Someone lying on a moving casualty carrier needs something to hold on to at each side. The two side walls are upright and 756 mm apart, and a litter 600 mm wide must still pass between the handholds. Each handhold is fixed from behind the wall by two M8 bolts, 370 mm apart on a level line, whose ends stand 12 mm out of the wall's face.

It should take 740 N in any direction at its middle, which is a 150 kg casualty's whole pull on a 30 degree side slope. Gloved and muddy hands will use it in all weathers. The shop needs forty a year.

The litter leaves (756 - 600) / 2 = 78 mm on each side. A 16 mm rod with its centre line 55 mm off the wall takes 63 mm of that and leaves 47 mm behind it for a gloved hand.

At the middle, 740 N over 370 mm gives at most 68 N m. On 16 mm round bar, with a section modulus of 402 mm³, that is 170 MPa, within S235's yield even if the legs give no help.

The grip is one rod with two bends of 30 mm radius at the centre line, so there are no welds or sharp corners under the hand. Both ends are drilled 22 mm deep and tapped M8 for 18 mm, which takes the 12 mm of bolt with room to spare. Bolting from behind leaves nothing on the casualty's side to catch clothing. The rod is painted, with the threads masked.

CAD program (FreeCAD, mm):

```python
"""Grip."""

import FreeCAD as App
import Part
from FreeCAD import Vector

CROSS_Y = 265
POST_Y = 635
GRIP_D = 16
GRIP_OUT = 55
GRIP_BEND_R = 30
GRIP_THREAD_L = 18
GRIP_DRILL_L = 22
GRIP_L = POST_Y - CROSS_Y

leg_l = GRIP_OUT - GRIP_BEND_R
bend_x = -GRIP_L / 2 + GRIP_BEND_R

leg = Part.makeCylinder(GRIP_D / 2, leg_l, Vector(-GRIP_L / 2, 0, 0))
section = Part.Face(Part.Wire(Part.makeCircle(GRIP_D / 2, Vector(-GRIP_L / 2, 0, leg_l), Vector(0, 0, 1))))
bend = section.revolve(Vector(bend_x, 0, leg_l), Vector(0, 1, 0), 90)
bar = Part.makeCylinder(GRIP_D / 2, GRIP_L - 2 * GRIP_BEND_R, Vector(bend_x, 0, GRIP_OUT), Vector(1, 0, 0))

origin = Vector(0, 0, 0)
x_axis = Vector(1, 0, 0)
grip = bar.multiFuse([leg, bend, leg.mirror(origin, x_axis), bend.mirror(origin, x_axis)]).removeSplitter()

for x in (-GRIP_L / 2, GRIP_L / 2):
    grip = grip.cut(Part.makeCylinder(8 / 2, GRIP_THREAD_L, Vector(x, 0, 0)))
    grip = grip.cut(Part.makeCylinder(6.8 / 2, GRIP_DRILL_L, Vector(x, 0, 0)))

result = grip
Part.show(result)
```
